- Datum: rear mounting face of a joint motor, z inward, 0° on x. The cover closes the motor and carries its rear bearing, encoder board and lead exit.
- Frame: 8 × M5 on 70 from 15°; nothing proud.
- Housing: end z 5, bore 107, outside 117; 12 × M2.5 on 112.5 from 0°; 2 mm dowel, radius 56, −75°; O-ring 104 × 1.5.
- Bearing 30 × 42 × 7, z 8–15, floating on a shim and springs from z 5.2. Seal 30 × 37 × 4, z 1–5.
- Board: bore 45, z 16.5–18.1, on four 5 mm M2 standoffs on 58.5, at 42, 120, 230, 340° from the leads.
- Coil ends: radius 41–50, z 7.4; 2.2 mm leads below. Rotor: rim radius 33–39.5, from z 12.5; encoder ring inside it, from z 19.4.
- Leads exit sideways at −105°, sealed by a rubber grommet 16 wide and 6 long. Their 20 × 8.5 plug must pass; board sockets at radius 24–32 need outside access.
- 176 N radial, 20 N·m, IP54, 95 °C; 600 yearly.

This cover is a bearing housing with a cable duct cut through it. I turn it on both sides from 6061-T6, then mill the ways for the leads from the rear.

- The central pad is 78 mm across and 11.5 thick, so the standoffs set the board at z 16.5. The M5 holes are drilled 10.3 deep and stay blind.
- The floor under the coil ends is 4.2 mm, which leaves 3.2 mm for the 2.2 mm leads.
- The bearing hub is 47 mm outside, and its end is turned to 44.8 mm to centre the board.
- A 10 × 22 mm window lets the plug through with 0.75 mm on each long side. A second window opens on the board's sockets.
- A channel 5.1 mm deep runs under the pad and out through the rim, away from the rotor.
- A 1.6 mm recess with three M2 holes takes a flush lid over these openings. The two outer holes break through the 2.6 mm of floor left there, into the winding space. Their countersunk screws must be M2 × 4, set in thread lock: longer ones stick out toward the leads, and a dry thread lets water in.

The model, in CadQuery:

```python
"""Rear cover."""

import math
import cadquery as cq

OUTER_D = 117
REAR_RIM = 5
BEVEL_D, BEVEL_DROP = 105, 1.2  # the cover's face falls away outside this circle
EDGE = 0.4  # broken edges
LEAD_IN = 0.5
RAMP_L, RAMP_ANGLE = 1.2, 20  # the lead-in wherever an O-ring or a shaft seal passes
RAMP_D = 2 * RAMP_L * math.tan(math.radians(RAMP_ANGLE))
MOUNT_PCD, MOUNT_COUNT, MOUNT_ANGLE = 70, 8, 15
RIM_PCD, RIM_COUNT = 112.5, 12
RIM_CLEAR_D, RIM_CBORE_D, RIM_CBORE_DEPTH = 2.9, 5.5, 3
MOUNT_HOLE = (5, 9.1, 4.2, 10.3, 180)  # M5 with 7.5 of full thread, flat-bottomed so that the cover stays shut
SMALL_HOLE = (2, 4, 1.6, 4.8, 140)  # M2, for the board's spacers and the lead cover
DOWEL_SOCKET = (2.2, 2.3, 2.2, 2.3, 140)  # for the housing's 2 mm dowel
SPIGOT_D, SPIGOT_PLAY, SPIGOT_L, SPIGOT_BORE = 107, 0.04, 5.5, 101.6  # centres the cover in the housing
ORING_CORD = 1.5  # O-ring 104 x 1.5
ORING_GROOVE_D, ORING_GROOVE_W, ORING_AT = 104.7, 2, 2.2  # its middle above the joint face
REAR_FLOOR = 4.2
PAD_D, PAD_H = 78, 11.5  # the thick middle of the cover, which takes the mounting holes
SHAFT_GAP, LIP_T = 0.25, 1  # the running gap round the shaft, through a lip that shields each seal
DOWEL_R = 56
DOWEL_ANGLE = 75
REAR_BEARING = (30, 42, 3, 22)  # 6806-2Z, floats on the wave springs
BEARING_W = 7
REAR_END_D, REAR_SEAT_D = REAR_BEARING[:2]
REAR_SEAL_D = 37
SEAL_W = 4
SEAL_SEAT_L = SEAL_W + 0.2
WAVE_T = 0.5
WAVE_H = 2
WAVES = 2
SHIM_T = 0.3  # keeps the springs off the aluminium; its thickness is chosen to set their height
SHIM_Z = LIP_T + SEAL_SEAT_L
WAVE_Z = SHIM_Z + SHIM_T
REAR_BEARING_Z = WAVE_Z + WAVE_H + (WAVES - 1) * WAVE_T
REAR_SHOULDER_Z = REAR_BEARING_Z + BEARING_W
HUB_D, HUB_H = 47, REAR_SHOULDER_Z + 0.5  # the rear cover's bearing hub
SPACER_L = 5
BOARD_BORE = 45
BOARD_T = 1.6
BOARD_Z = PAD_H + SPACER_L
PILOT_D, PILOT_H = BOARD_BORE - 0.2, BOARD_Z + BOARD_T - 0.2  # the hub's end centres the board
BOARD_PCD, BOARD_ANGLES = 58.5, (42, 120, 230, 340)  # from the lead exit; uneven, so that the board fits one way only
LEAD_ANGLE = -105  # midway between two rim screws, so that the grommet has a wall on each side
POCKET_CORNER, CHANNEL_DEPTH = 2.5, 5.1
PHASE_WINDOW = (39.5, 49.5, -11, 11)  # the phase plug passes it, so that the rear cover comes away whole
SOCKET_WINDOW = (24, 33.5, -2.8, 11.2)  # opens on both of the board's sockets
GROMMET_SEAT = (50, 56, -8, 8)
CHANNELS = [(27, 45, -2.8, 6.2), (44, 62, -6.5, 6.5), GROMMET_SEAT]  # under the pad, out of the rotor's reach, and out through the rim
LID_RECESS = [(21.5, 43, -5, 13.4), (37.5, 50.3, -17, 17), (45, 56.3, -10, 10)]
LID_DEPTH = 1.6
LID_SCREWS = [(35.5, 10), (45, 13.6), (45, -13.6)]


def chamfered(corners):
    """Points (diameter, z) of an outline whose corners are (diameter, z) or (diameter, z, chamfer)."""
    points = []
    for k, (d, z, *size) in enumerate(corners):
        for other in (corners[k - 1], corners[(k + 1) % len(corners)]) if size else ():
            share = size[0] / math.hypot((other[0] - d) / 2, other[1] - z)
            points.append((d + share * (other[0] - d), z + share * (other[1] - z)))
        if not size:
            points.append((d, z))
    return points


def section(corners):
    """The half section of a turned piece."""
    return cq.Workplane("XZ").polyline([(d / 2, z) for d, z in chamfered(corners)]).close()


def blind_hole(size, depth, drill, drilled, point):
    """What a tapped, reamed or drilled blind hole takes away, from z = 0 downward."""
    tip = drill / 2 / math.tan(math.radians(point / 2))
    step = [(drill, -depth), (drill, -drilled)] if drill < size else []
    outline = section([(0, 0), (size, 0), (size, -depth), *step, (0, -drilled - tip)])
    return outline.revolve(360, (0, 0, 0), (0, 1, 0)).val()


def polar(radius, angle, z=0):
    return (radius * math.cos(math.radians(angle)), radius * math.sin(math.radians(angle)), z)


def pockets(spans, depth):
    """Rounded rectangles (u from, u to, v from, v to), run together."""
    result = cq.Workplane("XY")
    for k, (u0, u1, v0, v1) in enumerate(spans):
        pocket = (
            cq.Workplane("XY", origin=(u0, v0, 0))
            .box(u1 - u0, v1 - v0, depth, centered=False)
            .edges("|Z")
            .fillet(POCKET_CORNER)
        )
        result = result.union(pocket) if k else pocket
    return result


def facing_down(z):
    """Turns a hole or a screw over, for a face that looks down."""
    return cq.Location((0, 0, z), (1, 0, 0), 180)


def cover_rim(rim):
    """The outer part of a cover's section: bevel, rim, joint face and spigot. The outer face is at z = 0."""
    spigot = SPIGOT_D - SPIGOT_PLAY
    return [(BEVEL_D, 0), (OUTER_D, BEVEL_DROP, EDGE), (OUTER_D, rim, EDGE / 2), (spigot, rim), (spigot, rim + SPIGOT_L, LEAD_IN)]


def cover_pad(rim):
    """A cover's section from the spigot's end up to the pad's face."""
    return [(PAD_D, rim + SPIGOT_L), (PAD_D, PAD_H, EDGE)]


REAR_OPENING = REAR_END_D + 2 * SHAFT_GAP
REAR_HUB = [*cover_pad(REAR_RIM), (HUB_D, PAD_H), (HUB_D, HUB_H), (PILOT_D, HUB_H), (PILOT_D, PILOT_H, EDGE)]
REAR_BORE = [
    (REAR_SEAT_D, PILOT_H, LEAD_IN), (REAR_SEAT_D, SHIM_Z),
    (REAR_SEAL_D + RAMP_D / 2, SHIM_Z), (REAR_SEAL_D, SHIM_Z - RAMP_L / 2), (REAR_SEAL_D, LIP_T), (REAR_OPENING, LIP_T)]
REAR_COVER_SECTION = [(REAR_OPENING, 0, EDGE / 2), *cover_rim(REAR_RIM), *REAR_HUB, *REAR_BORE]


def cover(corners, rim, floor, way):
    """The turned cover with its O-ring groove, coil room, screw holes and dowel socket. The inside looks up; way 1 starts the mounting holes at +15 degrees, -1 at -15."""
    # the O-ring's groove, and the room for the coil ends
    groove = (
        cq.Workplane("XZ")
        .moveTo(ORING_GROOVE_D / 2, rim + ORING_AT - ORING_GROOVE_W / 2)
        .rect(ORING_CORD, ORING_GROOVE_W, centered=False)
        .revolve(360, (0, 0, 0), (0, 1, 0))
    )
    coil_room = (
        cq.Workplane("XZ")
        .moveTo(PAD_D / 2, floor)
        .rect((SPIGOT_BORE - PAD_D) / 2, PAD_H, centered=False)
        .revolve(360, (0, 0, 0), (0, 1, 0))
    )
    mount_hole = blind_hole(*MOUNT_HOLE)
    dowel_socket = blind_hole(*DOWEL_SOCKET).moved(cq.Location(polar(DOWEL_R, -DOWEL_ANGLE, rim)))
    return (
        section(corners)
        .revolve(360, (0, 0, 0), (0, 1, 0))
        .cut(groove)
        .cut(coil_room)
        .copyWorkplane(cq.Workplane(cq.Plane(facing_down(0))))
        .polarArray(MOUNT_PCD / 2, -way * MOUNT_ANGLE, 360, MOUNT_COUNT)
        .cutEach(lambda loc: mount_hole.moved(loc), True)
        .polarArray(RIM_PCD / 2, 0, 360, RIM_COUNT)
        .cboreHole(RIM_CLEAR_D, RIM_CBORE_D, RIM_CBORE_DEPTH)
        .cut(cq.Workplane(obj=dowel_socket))
    )


rear = cover(REAR_COVER_SECTION, REAR_RIM, REAR_FLOOR, 1)
for spans, depth in ((LID_RECESS, LID_DEPTH), (CHANNELS, CHANNEL_DEPTH), ([PHASE_WINDOW, SOCKET_WINDOW], PAD_H)):
    rear = rear.cut(pockets(spans, depth).rotate((0, 0, 0), (0, 0, 1), LEAD_ANGLE))

small_hole = blind_hole(*SMALL_HOLE)
lead = cq.Location((0, 0, 0), (0, 0, 1), LEAD_ANGLE)
places = [cq.Location(polar(BOARD_PCD / 2, angle, PAD_H)) for angle in BOARD_ANGLES]
places += [cq.Location((u, v, 0)) * facing_down(LID_DEPTH) for u, v in LID_SCREWS]
for place in places:
    rear = rear.cut(cq.Workplane(obj=small_hole.moved(lead * place)))

result = rear
```
